A rover's body stands on a thin sheet floor. This part stiffens the floor's front edge, and a second one the rear edge; both are to be the same. Origin: the middle of the floor's edge, on its top; distances in mm.

- Floor: 371 wide, with M4 clearance holes at ±55 and ±175, 14 in from the edge.
- Covers: tabs outside the edge, with M3 screws at ±168, 14.5 up.
- Cable clamps on the inner side at ±112, 14.5 up. Their M3 screws come from outside, and the clamps have the threads.
- A charging socket outside, front only, with an M3 screw at 24 to one side, 14.5 up.
- Cables pass over the part, 28 above the floor.
- Load: about 25 N of batteries and boards on the floor.
- 4 a year.

One face has to lie on the floor and another has to stand at its edge, which is an angle section. I saw it from stock 25 x 25 x 3 mm angle in 6061-T6, 368 mm long. Its top stays 3 mm below the cables, and 25 N over its length stresses it by only a few MPa.

The wall thickness is used for threads. Covers and socket are screwed from outside, where no one can hold a nut once the body is closed, so those three holes are tapped M3. Six turns in 3 mm are enough for light parts. The clamps bring their own threads, so their two holes are plain 3.4 mm.

The foot has four 4.5 mm holes. The socket's thread is in both rails and stays empty at the rear, which keeps them one part.

The model, in CadQuery:

```python
"""Cross rail."""

import cadquery as cq

SHEET_T = 1.52
CLEAR = {3: 3.4, 4: 4.5, 5: 5.5, 6: 6.6}
BODY_HALF_W = 186
BODY_HALF_L, RAIL, RAIL_T, RAIL_Z = 205, 25, 3, 338
FLOOR_Z = RAIL_Z + RAIL_T
CROSS_RAIL_HALF = BODY_HALF_W - 2
FLOOR_TOP = FLOOR_Z + SHEET_T
FRAME_BOLT_X, FRAME_BOLT_Y = 191, (-175, -55, 55, 175)
TAB_Y = 168
RAIL_SCREW_Z = 357
CLAMP_Y = 112
SOCKET_Y = 24

CROSS_RAIL_HOLES = [(y, BODY_HALF_L - FRAME_BOLT_X) for y in FRAME_BOLT_Y]
CROSS_RAIL_CLAMPS = [(y, RAIL_SCREW_Z - FLOOR_TOP) for y in (-CLAMP_Y, CLAMP_Y)]
CROSS_RAIL_THREADS = [(y, RAIL_SCREW_Z - FLOOR_TOP) for y in (-TAB_Y, SOCKET_Y, TAB_Y)]

rail = (
    cq.Workplane("YZ")
    .polyline([(0, 0), (RAIL, 0), (RAIL, RAIL_T), (RAIL_T, RAIL_T), (RAIL_T, RAIL), (0, RAIL)])
    .close()
    .extrude(CROSS_RAIL_HALF, both=True)
)
foot_holes = cq.Workplane("XY").pushPoints(CROSS_RAIL_HOLES).circle(CLEAR[4] / 2).extrude(RAIL_T)
leg_holes = (
    cq.Workplane("XZ")
    .pushPoints(CROSS_RAIL_CLAMPS)
    .circle(CLEAR[3] / 2)
    .extrude(-RAIL_T)
    .pushPoints(CROSS_RAIL_THREADS)
    .circle(3 / 2)
    .extrude(-RAIL_T)
)

result = rail.cut(foot_holes).cut(leg_holes)
```
